- Pulls a piston against compression springs in a balancer can on a robot's arm.
- Datum: the piston's spring face; distances run toward the open end.
- Piston: iron, its seat for the rod 4 mm behind the datum, its hub ending 36 mm behind.
- Eye at the other end: steel, 25 mm thick, its end face at 515 mm.
- The rod slides in a 25 mm bronze bush in the can's cover. With the rod fully in, the cover ends at 500 mm. The stroke is 202 mm outward.
- Tension up to 10 kN, never compression.
- Neither end may work loose, and the fitter needs a way to turn the rod.
- The rod is exposed to oil mist and scale.
- 1,000 a year.

Pure tension means that buckling plays no part, and the bush sets the diameter: 24.96 mm. I make the rod from bright C45 bar, turn its ends, then grind it and hard-chrome it against rust and scale.

Each end steps down to an M16 thread, so the full diameter forms a shoulder that seats on piston or eye. The seats are 519 mm apart. A 13 mm relief beside each shoulder lets the thread run out. It is the weakest section that carries the full pull: 10,000 N / 133 mm² = 75 MPa.

A 4 mm cross hole through each thread takes a spring pin as a lock. An 8 mm hole, 8 mm from the outer shoulder, takes a tommy bar. With the rod fully in, its edge is still 3 mm outside the cover, so it never reaches the bush.

The model, in FreeCAD:

```python
"""Piston rod."""

import FreeCAD as App
import Part
from FreeCAD import Vector

X, Z = Vector(1, 0, 0), Vector(0, 0, 1)
ARM_L = 950  # shoulder to elbow, and the link rod
ANCHOR_H = 230
PLAY = 0.04


def steps(z, *sizes):
    """The cylinders of a shaft from z through (diameter, up to z) steps."""
    pieces = []
    for d, top in sizes:
        pieces.append(Part.makeCylinder(d / 2, top - z, Vector(0, 0, z), Z))
        z = top
    return pieces


def drill(spots, d, depth):
    """Through holes along X, entered from the +X side at the spots."""
    return [Part.makeCylinder(d / 2, depth + 2, p + X, -X) for p in spots]


PIVOT_D = 25
EYE_NECK = 55
PISTON_FACE = 150
PISTON_HUB = 36
GUIDE_RIM = 4
ROD_L, ROD_THREAD = ARM_L - ANCHOR_H - EYE_NECK - PISTON_FACE, 28
PISTON_ROD = steps(-PISTON_HUB, (16, -GUIDE_RIM - 4), (13, -GUIDE_RIM), (PIVOT_D - PLAY, ROD_L), (13, ROD_L + 4), (16, ROD_L + ROD_THREAD))
ROD_PINS = (7 - PISTON_HUB, ROD_L + ROD_THREAD - 6)  # spring pins lock both threads; their holes are drilled through after tightening, and here piece by piece
ROD_HOLES = drill([Vector(8, 0, z) for z in ROD_PINS], 4, 16) + drill([Vector(PIVOT_D / 2, 0, ROD_L - 8)], 8, PIVOT_D)  # the last takes a tommy bar


def make_piston_rod():
    rod = PISTON_ROD[0].multiFuse(PISTON_ROD[1:]).removeSplitter()
    for hole in ROD_HOLES:
        rod = rod.cut(hole)
    return rod


result = make_piston_rod()
Part.show(result)
```
